- Anchors the end of a digit's pulling cord inside its tip, and sets the cord's length by 2.5 mm each way.
- Measured from the round end of the tip's core, along the screw's axis: an M3 nut, 2.4 mm high, is held from 9.6 to 12 mm deep. The bore round it is 3.2 mm wide and 17.8 mm deep.
- The cord is 0.3 mm thick, comes from the deep end, and ends in a knot up to 1.5 mm thick.
- Adjusted from the fingertip with a 1.5 mm hexagon key, pushed through a pinhole in a soft skin.
- Pull: 32 N at most.
- The nut must stay fully engaged at every setting.
- 25 a year, for dry rooms.

Full engagement over 2.5 mm each way needs at least 2.4 + 5 = 7.4 mm of thread. The screw is 8 mm long, M3 × 0.5, so one turn shifts the cord by half a millimetre.

The cord runs through the middle, which keeps its pull in line with the thread. A 0.5 mm hole, chamfered at the mouth, lets the cord pass and stops the knot. The knot lies in a chamber 1.55 mm wide and 5 mm deep, open towards the fingertip. The key enters the same opening, 1.8 mm deep.

The chamber is slightly wider than the key's flats, so the key bites only at its six corners, about 0.09 mm deep. That is little, but the screw is turned with the cord barely taut.

Round the chamber about 2.6 mm² of metal is left, so 32 N gives 12 MPa. Brass is strong enough, turns and drills easily, and lets the socket be broached. The cord bears on both ends of the 0.5 mm hole, hardest under the knot, at the bottom of the chamber, where tumbling doesn't reach. So a thread with polishing paste is drawn to and fro through the hole until both edges are round and free of burrs.

CAD program (CadQuery, mm):

```python
"""Cord screw.

The origin is the middle of its end face towards the fingertip, and z points to the fingertip.
In the middle setting this face lies 6.8 mm deep from the round end of the tip's core.
"""

import math

import cadquery as cq

LEAD_IN = 0.3
CORD_SCREW_D = 3
CORD_SCREW_L = 8
CORD_SCREW_BORE = 0.5
KEY_AF = 1.5
KEY_IN = 1.8
KNOT_D = 1.55
KNOT_IN = 5

screw = (
    cq.Workplane("XY")
    .circle(CORD_SCREW_D / 2)
    .extrude(-CORD_SCREW_L)
    .edges("%CIRCLE")
    .chamfer(LEAD_IN)
    .faces(">Z")
    .workplane()
    .cboreHole(CORD_SCREW_BORE, KNOT_D, KNOT_IN)
    .faces("<Z")
    .edges(cq.selectors.RadiusNthSelector(0))
    .chamfer(LEAD_IN)
    .faces(">Z")
    .workplane()
    .polygon(6, KEY_AF / math.cos(math.pi / 6))
    .cutBlind(-KEY_IN)
)

result = screw
```
